Everything on an indoor delivery robot of 176 kg gross is fixed to this part, which lies level with its underside 122 mm above the floor. From the axle's middle (x forward, y left), castors stand below it at (270, ±63) and (-230, ±190), and the drives' pivot blocks at (120, ±200). Above it, tray posts stand at (±173, ±194), each on two M8 screws 30 mm apart lengthwise, joined across and lengthwise by welded tubes. A battery of 306 x 272 mm rests over the middle, on strips 94 to 130 mm off the centre line. The drive wheels, 150 mm across, rise past it from y 226 outward; their hubs reach in to y 215. Door sills knock up with 2.2 kN at (270, ±149), through brackets rooted at x 192 to 232. Each drive's spring and rubber buffer press up on it at (-62, ±205) and (-101, ±205), and its rebound screw passes through at (60, ±205). The skirt hangs from four pillars at (±173, ±242), and the scanner from a bracket screwed down at (242, ±14) and (266, 0). Motor cables pass at (-217, ±48), and an M12 socket for the tail's safety edge sits at (-228, 0). We build 100 a year.

If one piece holds all these places, no welding jig has to. So it is a flat laser-cut plate of S235, which welds readily, 549 x 508 mm.

It is 9.53 mm thick. Two sill knocks, 75 mm ahead of the section at x 195, bend it with 2 x 2,200 x 75 = 330 N m. Over the full 508 mm width that is 43 MPa, and 86 MPa if only half the width works. Further back the welded tubes help it. The thickness also gives M6 screws nine full threads without nuts.

The edge steps in to y 222 beside the tyres and to 211 at the hubs, 4 mm clear of each. A window of 288 x 176 mm between the battery's strips saves 3.8 kg. The post holes are 11 mm for M8, so the posts can settle before they are tightened. A 10 mm hole under the edge of each post drains spills.

CAD program (CadQuery, mm):

```python
"""Chassis plate. The origin lies on its underside, straight above the axle's middle."""

import cadquery as cq

SIDES = (1, -1)  # left, right
CLEAR = {3: 3.4, 4: 4.5, 5: 5.5, 6: 6.6, 8: 9, 12: 13.5}  # clearance holes, ISO 273 medium
SLAB = 9.53
POST_X = 173
POST_Y = 194
POST_SCREWS = 15
POSTS = [(x * POST_X, y * POST_Y) for x in SIDES for y in SIDES]


def corners(x, y):
    """Four points, symmetric about the origin."""
    return [(a * x, b * y) for a in SIDES for b in SIDES]


def paired(points):
    """Points on the left, each followed by its twin on the right."""
    return [(x, side * y) for x, y in points for side in SIDES]


CHASSIS_EDGE = [(284, 30), (295, 44), (295, 72), (279, 87), (254, 100), (195, 254), (156, 254), (146, 234), (82, 234), (68, 222), (42, 222), (34, 211),
                (-34, 211), (-42, 222), (-68, 222), (-76, 234), (-146, 234), (-156, 254), (-200, 254), (-254, 204), (-254, 174), (-245, 162)]  # the left half
CHASSIS_WINDOW, CHASSIS_HOLE = (288, 176), 7  # length and width; holes for M6
FOOT_HOLE = 11
DRAIN_HOLE = 10
DRAIN_AT = 13
PILLARS = paired([(POST_X, 242), (-POST_X, 242)])
GROMMET_HOLE = 30
MOTOR_GROMMETS = paired([(-217, 48)])
M12_HOLE = 12.5
EDGE_SOCKET = (-228, 0)
FRONT_CASTORS, REAR_CASTORS = paired([(270, 63)]), paired([(-230, 190)])
CASTORS = FRONT_CASTORS + REAR_CASTORS
STEM_D = 12
GEARBOX_Y = 195
ARM_T = 20
ARM_Y = GEARBOX_Y + ARM_T / 2
PIVOT_X = 120
FORK_Y = 200
FORK_SCREWS = corners(11, 14)
FORK_DOWELS = paired([(0, 17)])
DOWEL_D = 5
SPRING_X = -62
BUFFER_X = -101
REBOUND_X = 60
REBOUND_SLOT = (30, 13)
SPRINGS, BUFFERS, REBOUNDS = (paired([(x, ARM_Y)]) for x in (SPRING_X, BUFFER_X, REBOUND_X))
BRACKET_SCREWS = [(242, -14), (242, 14), (266, 0)]


def spots(places, points):
    """Where points of each placed copy lie in plan."""
    return [(x + dx, y + dy) for x, y in places for dx, dy in points]


FORK_PLACES = paired([(PIVOT_X, FORK_Y)])
FOOT_SCREWS = spots(POSTS, [(POST_SCREWS, 0), (-POST_SCREWS, 0)])
DRAINS = paired([(x * POST_X, POST_Y + DRAIN_AT) for x in SIDES])
PIVOT_SCREWS, PIVOT_DOWELS = spots(FORK_PLACES, FORK_SCREWS), spots(FORK_PLACES, FORK_DOWELS)
CHASSIS_TAPS = {6: BUFFERS + SPRINGS + BRACKET_SCREWS}
CHASSIS_DRILLED = {DOWEL_D: PIVOT_DOWELS}


def chassis_blank(thickness):
    outline = CHASSIS_EDGE + [(x, -y) for x, y in reversed(CHASSIS_EDGE)]
    blank = cq.Workplane("XY").polyline(outline).close().extrude(thickness).edges("|Z").fillet(5)
    window = cq.Workplane("XY").rect(*CHASSIS_WINDOW).extrude(thickness).edges("|Z").fillet(15)
    slots = cq.Workplane("XY").pushPoints(REBOUNDS).slot2D(*REBOUND_SLOT).extrude(thickness)
    blank = blank.cut(window).cut(slots)
    for points, d in ((FOOT_SCREWS, FOOT_HOLE), (DRAINS, DRAIN_HOLE), (PIVOT_SCREWS + PILLARS, CHASSIS_HOLE), (MOTOR_GROMMETS, GROMMET_HOLE),
                      (CASTORS, CLEAR[STEM_D]), ([EDGE_SOCKET], M12_HOLE)):
        blank = blank.cut(cq.Workplane("XY").pushPoints(points).circle(d / 2).extrude(thickness))
    return blank


thickness = SLAB
taps = CHASSIS_TAPS | CHASSIS_DRILLED

piece = chassis_blank(thickness)
for size, points in taps.items():
    piece = piece.cut(cq.Workplane("XY").pushPoints(points).circle(size / 2).extrude(thickness))

result = piece
```
